A motor with a 30-tooth pulley turns a ball screw's nut through a 3GT belt, 15 mm wide, at 1.8 to 1. Needed is the pulley on the nut, 500 a year. The nut's end is 43.5 mm across, with four M4 threads on a 36 mm circle; from that face, the belt's middle runs 3.5 mm further out. The nut turns in a fixed bearing, whose flange lies 8 mm behind that face; the screw heads on it are 4 mm high and leave a circle of 57 mm free between them. The screw's shaft, 25 mm across, passes through the centre. At the peak the nut gives 750 N on a lead of 25 mm, and it turns at up to 3,100 rpm in both directions, on an upright axis. The belt must not climb off either side. The surroundings are dry, with traces of grease.

The ratio gives 30 × 1.8 = 54 teeth. The peak torque is 750 × 0.025 / 2π = 3.0 N m, so the belt pulls 3.0 / 0.0258 = 116 N before losses, which is light work for aluminium. I turn the pulley from toothed 6061 bar and anodise it.

The belt runs close to the nut's face, so the pulley reaches 5 mm back over the nut. That recess, 43.5 mm across, also centres it, and leaves 2.5 mm under the teeth. A 6 mm web takes the four M4 screws, with a 27 mm hole for the shaft. The pocket beyond it hides their heads.

The toothed face is 17 mm wide, 1 mm more than the belt on each side. Each end has a thin lip that is rolled over a separate flange ring, since teeth cut along a bar can't have flanges of their own. On the nut's side the rolled lip ends 1.3 mm short of the bearing's flange, and a ring 55 mm across turns 1 mm inside the screw heads.

The model, in CadQuery:

```python
"""Screw nut pulley. z = 0 on the nut's face; one flange lies on the nut's side, a second on the far side."""

import math
import cadquery as cq

CLEAR = {3: 3.4, 4: 4.5, 5: 5.5, 6: 6.6}
LEAD_IN = 0.5
PILLAR_TOP = 339
SHAFT_D = 25
NUT_PILOT = 43.5
NUT_FACE = 14
NUT_FACE_PCD = 36
BELT_PITCH, BELT_WIDTH, BELT_LARGE, BELT_Z = 3, 15, 54, 321.5  # pulls 130 N at the peak, and bears 300
TOOTH_LAND, TOOTH_DEPTH, TOOTH_R, TOOTH_TIP = 0.38, 1.14, 0.89, 0.35  # 3GT; the land lies under the pitch line; radii of a belt's tooth and of a pulley's tips
TOOTH_PLAY, BELT_FLOAT = 0.04, 1
PULLEY_WEB, PULLEY_POCKET = 6, 44
FLANGE_T = 1
LIP_T = 1.5
STAKE = 0.7

LIFT_RECESS = BELT_Z + BELT_WIDTH / 2 + BELT_FLOAT - (PILLAR_TOP - NUT_FACE)  # how deep the nut sits in the pulley
FACE_WIDTH = BELT_WIDTH + 2 * BELT_FLOAT


def turned(profile):
    """The profile of (radius, height), revolved about an upright axis."""
    return cq.Workplane("XZ").polyline(profile).close().revolve(360, (0, 0, 0), (0, 1, 0))


def toothed(teeth, z0, z1):
    """A pulley's rim: round grooves whose flanks open into rounded tips."""
    r = teeth * BELT_PITCH / (2 * math.pi) - TOOTH_LAND
    rim_section = (
        cq.Sketch()
        .circle(r)
        .parray(r - TOOTH_DEPTH + TOOTH_R, 0, 360, teeth)
        .circle(TOOTH_R + TOOTH_PLAY, mode="s")
        .reset()
        .vertices()
        .fillet(TOOTH_TIP)
        .reset()
    )
    return cq.Workplane("XY", origin=(0, 0, z0)).placeSketch(rim_section).extrude(z1 - z0)


def lip(z, way):
    """The ring on a pulley's face at z that carries a flange."""
    r0 = PULLEY_POCKET / 2
    r1 = r0 + LIP_T
    head = [(r1, FLANGE_T), (r1 + STAKE, FLANGE_T), (r1 + STAKE, FLANGE_T + STAKE), (r0, FLANGE_T + STAKE)]
    return turned([(r, z + way * h) for r, h in [(r0, 0), (r1, 0), *head]])


def nut_pulley_bore(recess):
    """From the nut's side to the far end: pilot recess, web, room for the screws' heads."""
    pilot, web, pocket = NUT_PILOT / 2, SHAFT_D / 2 + 1, PULLEY_POCKET / 2
    return [(pocket, -recess), (pilot, LEAD_IN - recess), (pilot, 0), (web, 0), (web, PULLEY_WEB), (pocket, PULLEY_WEB), (pocket, FACE_WIDTH - recess)]


ends, bore = (-LIFT_RECESS, FACE_WIDTH - LIFT_RECESS), nut_pulley_bore(LIFT_RECESS)
screw_holes = (
    cq.Workplane("XY")
    .polarArray(NUT_FACE_PCD / 2, 0, 360, 4)
    .circle(CLEAR[4] / 2)
    .extrude(PULLEY_WEB)
)
pulley = toothed(BELT_LARGE, *ends).cut(turned([(0, ends[0]), *bore, (0, ends[1])]))
for z, way in zip(ends, (-1, 1)):
    pulley = pulley.union(lip(z, way))
pulley = pulley.cut(screw_holes)

result = pulley
```
